A key lock in a 3 mm plastic lid turns in its hole when someone forces the key, and this part must stop it. The barrel is 16 mm in diameter with two flats 14 mm apart, and comes through a round 16.25 mm hole in the skin; a panel nut, 20 mm across flats and 4 mm high, tightens from beneath on the barrel's thread, which reaches at least 20 mm below the skin's inner face. Allow for 5 N m on the barrel, damp air and a nearly flat skin, at 3,000 pieces a year.

The skin's hole is drilled round, so it can't hold the flats. A separate plate with a double-D hole can, and it spreads the twist over more plastic.

It is laser-cut from 2 mm S235 and zinc plated against damp. The hole is 16.25 mm round and 14.25 mm across its flats, so the barrel drops in easily and turns only about 2° before it stops. Steel matters here, because the flats bear on their corners: 5 N m over a 7.7 mm chord is 650 N on a 2 mm edge.

The plate measures 26 × 40 mm with 3 mm corners and is bonded under the skin. That gives about 825 mm² of adhesive at a mean radius near 14 mm, so the twist shears it with roughly 0.4 MPa. The nut clamps the plate as well, so the bond doesn't work alone.

The model, in build123d:

```python
"""Lock plate."""

from functools import cache
from build123d import *

CUT, KEEP = Mode.SUBTRACT, Mode.INTERSECT
LOCK_FLATS = 14
LOCK_HOLE = 16.25
LOCK_PLATE_T = 2


def slab(length, width, t, corner=0, holes=(), d=0):
    """A flat piece on z = 0, centred."""
    with BuildPart() as plate:
        with BuildSketch():
            RectangleRounded(length, width, corner) if corner else Rectangle(length, width)
            if holes:
                with Locations(*holes):
                    Circle(d / 2, mode=CUT)
        extrude(amount=t)
    return plate.part


@cache
def make_lock_plate():
    """Bonded under the skin; its double-D hole keeps the barrel from turning."""
    with BuildPart() as plate:
        add(slab(26, 40, LOCK_PLATE_T, 3))
        with BuildSketch():
            Circle(LOCK_HOLE / 2)
            Rectangle(LOCK_HOLE + 1, LOCK_FLATS + 0.25, mode=KEEP)
        extrude(amount=LOCK_PLATE_T, mode=CUT)
    return plate.part


result = make_lock_plate()
```
